- Pushes three leg links at once as a ball screw moves it along a pipe crawler's frame. Stroke: 49.5 mm at 1.9 mm/s.
- Ball nut on one face: 35 mm flange with 23 mm flats, four M4 holes at ±12.5 and ±5.3 mm from the axis. The 10 mm screw passes through.
- Guide rods: three, 5.94 mm, hardened, 24.6 mm off axis, 120° apart.
- Links: three pairs of plates, midway between the rods, on 5.94 mm pins 27.5 mm off axis. The plates of a pair stand 3.9 mm apart inside and have round ends of 5 mm radius. They swing from 33° to 75° to the axis.
- Load: 700 N along the axis in use, 2 kN on a weld; up to 850 N along one link.
- Runs dry in pipe dust; 50 a year.

The slider is milled from aluminium plate 10 mm thick and hard anodised, because it runs directly on hardened rods. Rod and pin holes are 6.1 mm, which leaves room for the coating and a running fit.

Between the rods a 3.5 mm lug reaches out to each link pair, with 0.2 mm of play on either side. At 850 N the pin presses it with 850 / (6 × 3.5) = 40 MPa. The lug's tip is rounded to 5 mm about the pin, so it stays within the links' own outline as they swing. The body ends about 3 mm short of the links' round ends, or nearly 2 mm at the 2.1 mm fillets that strengthen the lugs' roots.

Corners of 5.5 mm radius leave about 2.4 mm round each rod hole. The 11 mm bore clears the screw, so that only the nut touches it.

CAD program (CadQuery, mm):

```python
"""Slider. z = 0 is the face that the ball nut sits on."""

import cadquery as cq
from math import atan2, cos, degrees, hypot, radians, sin, tan

CLEAR = {3: 3.4, 4: 4.5, 6: 6.6}  # clearance holes
LEAD_IN = 0.3
PLANES = (0, 120, 240)
ROD_R = 24.6
CORNER_R = 5.5
ROD_SPOTS = [(ROD_R * sin(radians(a)), -ROD_R * cos(radians(a))) for a in PLANES]
NUT_SPOTS = [(i * 12.5, j * 5.3) for i in (1, -1) for j in (1, -1)]
SLIDER_T, SLIDER_BORE, SLIDER_RISE, SLIDER_FILLET, SLIDER_PIN_R = 10, 11, 5, 2.1, 27.5
SLIDER_HOLE = 6.1  # for rods and pins, with room for the hard anodising
LUG_T = 3.5


def polar(r, angle):
    return r * cos(radians(angle)), r * sin(radians(angle))


def turned(point, angle):
    return polar(hypot(*point), degrees(atan2(point[1], point[0])) + angle)


def slider_plate():
    """A triangle round the rods whose sides rise to a lug in each leg's plane."""
    corner = polar(ROD_R + CORNER_R / sin(radians(30 + SLIDER_RISE)), 30)
    t = LUG_T / 2
    root = corner[1] + (corner[0] - t) * tan(radians(SLIDER_RISE))
    third = [corner, (t, root), (t, SLIDER_PIN_R), (-t, SLIDER_PIN_R), (-t, root)]
    plate = (
        cq.Workplane("XY")
        .polyline([turned(p, a) for a in PLANES for p in third])
        .close()
        .extrude(SLIDER_T)
    )
    for point, radius in ((corner, CORNER_R), ((t, root), SLIDER_FILLET)):
        r = hypot(*point)
        plate = (
            plate.edges("|Z")
            .filter(lambda e: abs(hypot(e.Center().x, e.Center().y) - r) < 0.01)
            .fillet(radius)
        )
    return plate


slider = slider_plate()

# round lug ends, with the pin holes
lug_end = (
    cq.Workplane("YZ")
    .moveTo(SLIDER_PIN_R, 0)
    .threePointArc((SLIDER_PIN_R + SLIDER_T / 2, SLIDER_T / 2), (SLIDER_PIN_R, SLIDER_T))
    .close()
    .extrude(LUG_T / 2, both=True)
)
pin = (
    cq.Workplane("YZ")
    .center(SLIDER_PIN_R, SLIDER_T / 2)
    .circle(SLIDER_HOLE / 2)
    .extrude(LUG_T / 2, both=True)
)
for a in PLANES:
    slider = slider.union(lug_end.rotate((0, 0, 0), (0, 0, 1), a))
    slider = slider.cut(pin.rotate((0, 0, 0), (0, 0, 1), a))

slider = (
    slider.faces(">Z")
    .workplane(origin=(0, 0, 0))
    .pushPoints(ROD_SPOTS)
    .hole(SLIDER_HOLE)
    .pushPoints([(0, 0)])
    .hole(SLIDER_BORE)
    .pushPoints(NUT_SPOTS)
    .hole(CLEAR[4])
)

# lead-in of the rod holes
slider = (
    slider.faces("<Z")
    .edges("%CIRCLE")
    .filter(lambda e: abs(e.radius() - SLIDER_HOLE / 2) < 0.01)
    .chamfer(LEAD_IN)
)

result = slider
```
